An air cylinder moves a sliding carriage through a floating joint. This part links the joint to the carriage plate. Datum: the plate's front edge, on the cylinder's centreline, at the plate's underside; y runs back over the plate.

- **Carriage plate:** aluminium, 9 mm thick, can be tapped. The front edge meant here is the floor of a notch, 48 mm wide and 38 mm deep and open to the front; it is flat over 35 mm, centred, between the notch's inside corner radii.
- **Joint:** M8 stud with 10 mm of thread, axis 3 mm above the underside, shoulder at y −12 mm. It allows the rod to be 0.5 mm off centre.
- **Load:** up to 280 N pushing toward the plate; 206 N pulling away from it at every cycle.
- **Room:** a fixed base lies 13 mm below the plate's underside; 33 mm is free above that underside, up to a hose fitting that travels with the carriage.
- **Surroundings:** cleanroom, 15 to 30 °C.
- **Quantity:** 400 a year.

The larger force is the push, so it should go straight into the plate and not through screws. The lug's upright, 12 mm thick, stands flat against the plate's edge, and the rod's axis falls within that edge's height. At 34 mm wide it just fits the 35 mm flat.

For the pull, a 9 mm thick lap reaches 16 mm over the plate and is held by two M4 screws. At about 2 kN each they grip with 2 × 2,000 × 0.15 = 600 N of friction against 206 N. Their holes are 5 mm, so the lug can be pushed hard against the edge before they are tightened. The pull also bends the lap: 206 × 10.5 N·mm on the 24 mm left beside the holes gives about 7 MPa.

The M8 thread runs through the 12 mm upright, so the 10 mm stud ends short of the plate. The upright's foot stays 4 mm above the base. An L this small is milled from 6061 block and anodised.

CAD program (build123d, mm):

```python
"""Dock lug."""

from functools import cache
from build123d import *

SIDES = (-1, 1)
X, Y, Z = Vector(1, 0, 0), Vector(0, 1, 0), Vector(0, 0, 1)
LOOSE = {3: 3.8, 4: 5}  # holes by which a piece is set
GUIDE = (27, 13, 35)
GUIDE_H = GUIDE[1]
CARRIAGE_T = 9
LUG_W, LUG_T, LUG_LAP, LUG_LAP_T, LUG_SCREWS = 34, 12, 16, 9, [(s * 10, 9) for s in SIDES]
DOCK_CYLINDER = dict(bore=25, stroke=75, size=(50, 32, 130), head=34, rod=10, thread=(8, 16), screw=5, holes=[(s * 19, z) for s in SIDES for z in (-12, -104)])
DOCK_AXIS = DOCK_CYLINDER["size"][1] / 2
CUT = Mode.SUBTRACT


def at(point, way=Z, x=None):
    """A place whose z points along way."""
    return Plane(origin=point, x_dir=x or (Y if abs(Vector(way).X) > 0.99 else X - Vector(way) * Vector(way).X), z_dir=way).location


def on_z(points, z):
    return [(x, y, z) for x, y in points]


def outline(corners):
    """A sketch through corners (u, v) or (u, v, radius)."""
    with BuildSketch() as sketch:
        Polygon(*[c[:2] for c in corners], align=None)
        for c in corners:
            if len(c) > 2 and c[2]:
                fillet(sketch.vertices().sort_by_distance(c[:2])[0], c[2])
    return sketch.sketch


def across(axis, level):
    """The plane across an axis; it takes (y, z), (x, z) or (x, y)."""
    return Plane.YZ.offset(level) if axis == X else Plane.XZ.offset(-level) if axis == Y else Plane.XY.offset(level)


def prism(axis, corners, start, end, mode=Mode.ADD):
    extrude(across(axis, start) * outline(corners), amount=end - start, dir=axis, mode=mode)


def rod(points, way, d, length, mode=Mode.ADD):
    with Locations(*[at(p, way) for p in points]):
        Cylinder(d / 2, length, align=(Align.CENTER, Align.CENTER, Align.MIN), mode=mode)


def drill(points, way, d, depth):
    rod(points, way, d, depth, CUT)


def tap_through(points, way, m, depth):
    drill(points, way, m, depth)


@cache
def make_dock_lug():
    low, top = -LUG_LAP_T, CARRIAGE_T + LUG_LAP_T
    with BuildPart() as lug:
        prism(X, [(-LUG_T, low), (0, low), (0, CARRIAGE_T), (LUG_LAP, CARRIAGE_T), (LUG_LAP, top), (-LUG_T, top)], -LUG_W / 2, LUG_W / 2)
        drill(on_z(LUG_SCREWS, CARRIAGE_T), Z, LOOSE[4], LUG_LAP_T)
        tap_through([(0, 0, DOCK_AXIS - GUIDE_H)], -Y, DOCK_CYLINDER["thread"][0], LUG_T)
    return lug.part


result = make_dock_lug()
```
